In an escapement, a sliding finger bars a queue of parts and takes 48 N sideways at its end while it stands 48.5 mm out of a greased, hard-anodised channel 13.04 mm square. Measured from that end, customers' blades up to 24 mm long sit on faces 11 mm apart with M5 cross threads at 6.5 and 19 mm, and the tail must end at 78 mm, where a piston rod pushes with 220 N and pulls with 165 N through a head 8.3 mm wide and 2.8 mm long, starting at 72.1 mm, on a 4.5 mm neck; the finger is lowered over this head from above and must not pass side load to the rod. As it retracts, either flank may have to push aside a hardened cam lobe of 2 mm radius that stands up to 1.8 mm into its path, and the same lobe can later block the tail against 150 N; 6,000 a year.

Bending is no problem: 48 N × 48.5 mm on a 13 mm square gives 6.4 MPa. Wear and the cam's line contact decide the material, so the finger is milled from C45 flat bar. Its shank is induction hardened and ground to 12.98 mm, while the threaded tip stays tough. Oiled phosphate keeps grease on the faces.

The tail has a T-slot, open above and below so that it drops over the rod's head. It is 8.9 mm wide and 3 mm long behind hooks 3 mm thick, with a 5.1 mm neck. The head floats 0.3 mm to each side and 0.2 mm lengthwise, and 2.0 mm of wall remains beside the slot.

Ramps 1.5 mm long and 2.6 mm wide on both tail corners move the lobe aside. A 1 mm radius blends them into the flanks, so the lobe doesn't ride over an edge. With ramps on both sides, one finger serves left and right.

CAD program (OpenSCAD, mm):

```openscad
// Finger. Along +x from the middle of the tip's end face.

$fn = 96;
eps = 0.01;

EDGE = 0.3;  // broken edges and lead-ins
COUNTERSINK = 0.2;  // at the mouths of the threads
FINGER_W = 12.98;  // 13 h9
FINGER_L = 78;
TIP_W = 10.96;  // 11 0/-0.1
TIP_L = 25.5;
BLADE_M = 5;
BLADE_FIRST = 6.5;
BLADE_PITCH = 12.5;
// the tail's corners work the cam, and are blended into the flanks
RAMP_L = 1.5;
RAMP_ANGLE = 30;
RAMP_R = 1;
// T-slot
HOOK_L = 3;
SLOT_NECK = 5.1;
SLOT_W = 8.9;
SLOT_L = 3;

half = FINGER_W / 2;
ramp_w = RAMP_L / tan(RAMP_ANGLE);

// A block from x to TIP_L, centred on the x axis
module tip_block(x, w, h) {
    translate([x, -w / 2, -h / 2])
        cube([TIP_L - x, w, h]);
}

module tip() {
    hull() {
        tip_block(0, TIP_W - 2 * EDGE, FINGER_W - 2 * EDGE);
        tip_block(EDGE, TIP_W, FINGER_W - 2 * EDGE);
        tip_block(EDGE, TIP_W - 2 * EDGE, FINGER_W);
    }
}

// The shoulder's 45 degree flanks run on to a point inside the tip;
// the far end is left long, and cut square with the tail
module body_profile() {
    end = FINGER_L + 2 * EDGE;
    polygon([[TIP_L - half, 0], [TIP_L, -half], [end, -half], [end, half], [TIP_L, half]]);
}

module body() {
    hull() {
        linear_extrude(FINGER_W - 2 * EDGE, center = true)
            body_profile();
        linear_extrude(FINGER_W, center = true)
            offset(delta = -EDGE)
                body_profile();
    }
}

module ramp() {
    blend_x = FINGER_L - RAMP_L - RAMP_R * tan((90 - RAMP_ANGLE) / 2);
    polygon(concat(
        [[blend_x, half + EDGE]],
        [for (a = [90 : -3.75 : RAMP_ANGLE])
            [blend_x + RAMP_R * cos(a), half - RAMP_R + RAMP_R * sin(a)]],
        [[FINGER_L, half - ramp_w],
         [FINGER_L + EDGE, half - ramp_w],
         [FINGER_L + EDGE, half + EDGE]]
    ));
}

// Ramps for the cam, and the T-slot of the floating joint
module tail() {
    ramp();
    mirror([0, 1]) ramp();
    translate([FINGER_L - HOOK_L - eps, -SLOT_NECK / 2])
        square([HOOK_L + EDGE, SLOT_NECK]);
    translate([FINGER_L - HOOK_L - SLOT_L, -SLOT_W / 2])
        square([SLOT_L, SLOT_W]);
    translate([FINGER_L, -FINGER_W])
        square([3 * EDGE, 2 * FINGER_W]);
}

// A through thread, countersunk at both mouths
module blade_thread() {
    rotate([90, 0, 0]) {
        cylinder(h = FINGER_W, r = BLADE_M / 2, center = true);
        for (m = [0, 1])
            mirror([0, 0, m])
                translate([0, 0, TIP_W / 2 - COUNTERSINK])
                    cylinder(h = COUNTERSINK + eps, r1 = BLADE_M / 2, r2 = BLADE_M / 2 + COUNTERSINK + eps);
    }
}

difference() {
    union() {
        tip();
        body();
    }

    linear_extrude(FINGER_W + 2 * EDGE, center = true)
        tail();

    // Threads for the user's blade
    for (k = [0, 1])
        translate([BLADE_FIRST + k * BLADE_PITCH, 0, 0])
            blade_thread();
}
```
